We need a rest for the rim of a 300 ±0.2 mm wafer at the place where a moving claw grips it. The rest carries the weight; the claw slides through it and does the centring.

Radii count from the spindle's axis. Height zero is the wafer's underside at radius 150.

- Arm: a tongue 10 mm wide at height -6.5, from radius 144 to 148.4, with a 1.8 mm hole at radius 146 that is open from below. At radius 144 the arm's end face rises 3.5 mm from the tongue.
- Claw: 4.8 mm wide, stroke 3 mm along the radius. It passes right through the rest and out beyond it. Its underside comes down to -2.6.

The load is a third of 128 g, or 0.42 N. A wafer may arrive 1 mm off centre and is then pushed across the rest. Contact is allowed only within 2 mm of the edge. Wiped with alcohol; changed on the machine. Make 300 a year.

Weight and centring are kept apart here: two cheeks carry the wafer and the claw runs between them. The gap is 5.4 mm wide, 0.3 mm more than the claw on each side, and open at both ends. Its floor lies at -3.2, which is 0.6 mm under the claw.

The cheeks are 1.8 mm wide and fall 4° inward, so the wafer touches at its edge. Inside radius 147 they drop away more steeply. The outer lip starts at radius 151, clear of even the largest wafer once it is centred, so that it never competes with the claw. Its steep face guides a wafer that arrives further out.

PEEK suits a rest that the wafer slides on: it is softer than silicon and stands alcohol. It is milled from plate.

One M1.6 screw from below holds the fork. The 3.3 mm floor is tapped through, which gives two diameters of thread. The square root against the arm's end face stops it from turning.

The model, in FreeCAD:

```python
"""Rest fork. The wafer lies on its two cheeks while the claw moves between them; along y, about its screw, z = 0 on the arm's tongue.

The constants' heights count from the machine's floor; the brief's height zero is SEAT_Z.
"""

import math
import FreeCAD as App
import Part
from FreeCAD import Vector

WAFER_R = 150  # SEMI M1 wafer, 300 x 0.775
SEAT_Z = 175.5
RAMP = math.tan(math.radians(4))
CLAW_THREAD = (1.6, 3.9)
PAD_LIP = 2.5
PAD_WALL_H = 0.7
PAD_LEAD_IN = (1.5, 3.2)
PAD_TOP_Z = SEAT_Z + PAD_WALL_H + PAD_LEAD_IN[1]
GRIP_ARM_Z = 169
FORK_SCREW_Y = 146
FORK_Y = 144
FORK_FLOOR = 3.3
FORK_W = 9
FORK_GAP = 5.4
FORK_SIDE = [  # (y, z)
    (FORK_Y, GRIP_ARM_Z), (WAFER_R, GRIP_ARM_Z), (WAFER_R + PAD_LIP, SEAT_Z - 3), (WAFER_R + PAD_LIP, SEAT_Z + 1.5),
    (WAFER_R + 1.7, SEAT_Z + 1.5), (WAFER_R + 1, SEAT_Z + RAMP), (WAFER_R - 3, SEAT_Z - 3 * RAMP), (FORK_Y, SEAT_Z - 2),
]

side = [Vector(-FORK_W / 2, y - FORK_SCREW_Y, z - GRIP_ARM_Z) for y, z in FORK_SIDE]
way = Part.makeBox(
    FORK_GAP, WAFER_R + PAD_LIP - FORK_Y, PAD_TOP_Z - GRIP_ARM_Z - FORK_FLOOR,
    Vector(-FORK_GAP / 2, FORK_Y - FORK_SCREW_Y, FORK_FLOOR),
)
fork = Part.Face(Part.makePolygon(side + side[:1])).extrude(Vector(FORK_W, 0, 0))
fork = fork.cut(way)
fork = fork.cut(Part.makeCylinder(CLAW_THREAD[0] / 2, FORK_FLOOR))  # tapped through

result = fork
Part.show(result)
```
